Inside the enclosure, this part holds a plastic cable gland to the wall. Measure from the wall's inner face. The gland's M40 x 1.5 stub comes through a 40.5 mm hole and stands 13.2 mm proud on the thickest wall, 3 mm, and 15.2 mm on the thinnest; the last 0.4 mm is a lead.

It is tightened to 6 Nm with an adjustable spanner and then pulls with about 640 N, for years, at -25 to +55 °C. It must not work loose or dig into the wall. There is a clear circle of 70 mm around the hole. Parts near live wiring must pass the 960 °C glow wire. The shop moulds plastics and has unscrewing cores. Make 100,000 a year.

I make it 12.5 mm long, so that even on a 3 mm wall every thread is on the stub. PA6 V0 suits the glow wire, still to be tested, and the load is small: the bearing face, Ø40.8 to 53, sees 640 / 899 = 0.7 MPa.

The hexagon is 54 mm across flats and 60.5 over its blunted corners, inside the 70 mm circle. Solid, it would be 7 mm thick at the flats and would sink in the mould. Twelve pockets, 10.3 mm deep, leave a 2.5 mm hub around the thread, an outer wall of 2.4 mm at the flats and ribs of 1.2 mm. The ribs stand at corners and mid-flats and carry the spanner's push to the hub.

The pockets open away from the wall, so a closed floor of 2.2 mm bears on it. The core half forms them and carries the unscrewing thread core.

The model, in CadQuery:

```python
"""Locknut. Z = 0 is its open end; the face at Z = NUT_H bears on the wall's inner face."""

import math
import cadquery as cq

DRAFT = 0.6
SLOPE = math.tan(math.radians(DRAFT))
EDGE_R = 0.5
LEAD_IN = 0.8
RIB = 1.2
STUB_D = 40
NUT_AF, NUT_CORNER_D, NUT_H, NUT_CHAMFER = 54, 60.5, 12.5, 1.7
NUT_WALL, NUT_HUB_D = 2.4, 45
NUT_POCKETS, NUT_POCKET_H = 12, 10.3


def half_section(*corners):
    """An outline in a plane through Z, from (diameter, height) corners."""
    return cq.Workplane("XZ").polyline([(d / 2, z) for d, z in corners]).close()


def corner_diameter(across_flats):
    return across_flats / math.cos(math.radians(30))


def nut_pockets():
    """The coring that keeps the locknut's walls even."""
    outline = (
        cq.Sketch()
        .regularPolygon(corner_diameter(NUT_AF - 2 * NUT_WALL) / 2, 6, angle=30)
        .circle(NUT_HUB_D / 2, mode="s")
        .parray(NUT_AF / 2, 0, 360, NUT_POCKETS)
        .rect(NUT_AF / 2, RIB, mode="s")
        .reset()
    )
    pockets = cq.Workplane("XY").placeSketch(outline).extrude(NUT_POCKET_H, taper=DRAFT)
    return pockets.edges(">Z").sort(lambda e: e.Length())[-2 * NUT_POCKETS:].fillet(EDGE_R)


nut = half_section(
    (STUB_D + LEAD_IN, 0), (NUT_CORNER_D, 0), (NUT_CORNER_D - 2 * SLOPE * NUT_H, NUT_H - NUT_CHAMFER),
    (NUT_AF - 2 * EDGE_R, NUT_H), (STUB_D + LEAD_IN, NUT_H),
    (STUB_D, NUT_H - LEAD_IN / 2), (STUB_D, LEAD_IN / 2),
).revolve(360, (0, 0, 0), (0, 1, 0))
nut = nut.intersect(
    cq.Workplane("XY").polygon(6, corner_diameter(NUT_AF)).extrude(NUT_H, taper=DRAFT)
)
nut = nut.cut(nut_pockets())

result = nut
```
